A robot's camera head turns on two small gearmotors whose gears bear no more than 0.5 N m. Between each motor and the part that it drives sits a bought tolerance ring, which slips at 0.35 to 0.45 N m. This sleeve joins the motor's shaft to that ring.

- Motor shaft: 3 mm, with a flat 1 mm from its centre. The flat runs from 3 to 13 mm ahead of the motor's face.
- Tolerance ring: for a 5 mm seat and a 6 mm bore, 7 mm wide. It stays fast in the bore, and the sleeve slips inside it.
- The driven bore is 6 mm and ends 13.3 mm from the motor's face.
- The ring must not carry the head's side loads alone.
- The motor must slide out without disturbing the ring.
- Greased; 200 a year.

The ring is springy, so it cannot keep the head on centre. The sleeve therefore has a land at each end, 5.96 mm across and 1 mm long, running in the 6 mm bore. Between them lies the ring's seat, 5 mm across and 7.2 long. The lands also hold the ring endways. That makes the sleeve 9.2 mm long.

The seat is 0.2 mm longer than the ring is wide. A seat of 7 mm would leave no end play: a ring slightly over its width would not go in, or would bind between the lands and slip too late. The added 0.2 mm lies toward the motor, where there is room: the sleeve begins 4.1 mm ahead of the motor's face.

The bore is 3.04 mm with a flat at 1.02 mm, so the motor's shaft slides in and out freely but cannot turn. About 8.9 mm of its flat is engaged. At 0.45 N m the pressure there averages about 63 MPa, which stainless 303 bears. The thinnest wall, under the seat, is just under 1 mm.

It is turned from bar, and the flat is broached. Stainless needs no plating, which would wear off the seat and lands each time the clutch slips.

The model, in CadQuery:

```python
"""Slip sleeve."""

import math
import cadquery as cq

SLIP = 0.04


def flatted_bore(d, flat, zs):
    """A bore with a flat on its +X side."""
    half = math.sqrt((d / 2) ** 2 - flat**2)
    return (
        cq.Workplane("XY", origin=(0, 0, zs[0]))
        .moveTo(flat, -half)
        .lineTo(flat, half)
        .threePointArc((-d / 2, 0), (flat, -half))
        .close()
        .extrude(zs[1] - zs[0])
    )


SLIP_BORE = 6
SLIP_SEAT = 5
SLIP_BAND = 7
SLIP_PLAY = 0.2  # end play, so that the ring goes in and doesn't bind between the lands
SLIP_LAND = 1
SLIP_LENGTH = SLIP_BAND + SLIP_PLAY + 2 * SLIP_LAND
SLIP_SHAFT = (3.04, 1.02)


def make_slip_sleeve():
    """Takes the motor's flatted shaft; z = 0 is the end toward the motor, 4.1 mm ahead of its face. Its two lands centre it in the bore, and the tolerance ring lies between them."""
    land = SLIP_BORE - SLIP
    return (
        cq.Workplane("XY")
        .circle(land / 2)
        .extrude(SLIP_LAND)
        .faces(">Z")
        .workplane()
        .circle(SLIP_SEAT / 2)
        .extrude(SLIP_BAND + SLIP_PLAY)
        .faces(">Z")
        .workplane()
        .circle(land / 2)
        .extrude(SLIP_LAND)
        .faces(">Z")
        .edges()
        .chamfer(0.5)
        .cut(flatted_bore(*SLIP_SHAFT, (0, SLIP_LENGTH)))
    )


result = make_slip_sleeve()
```
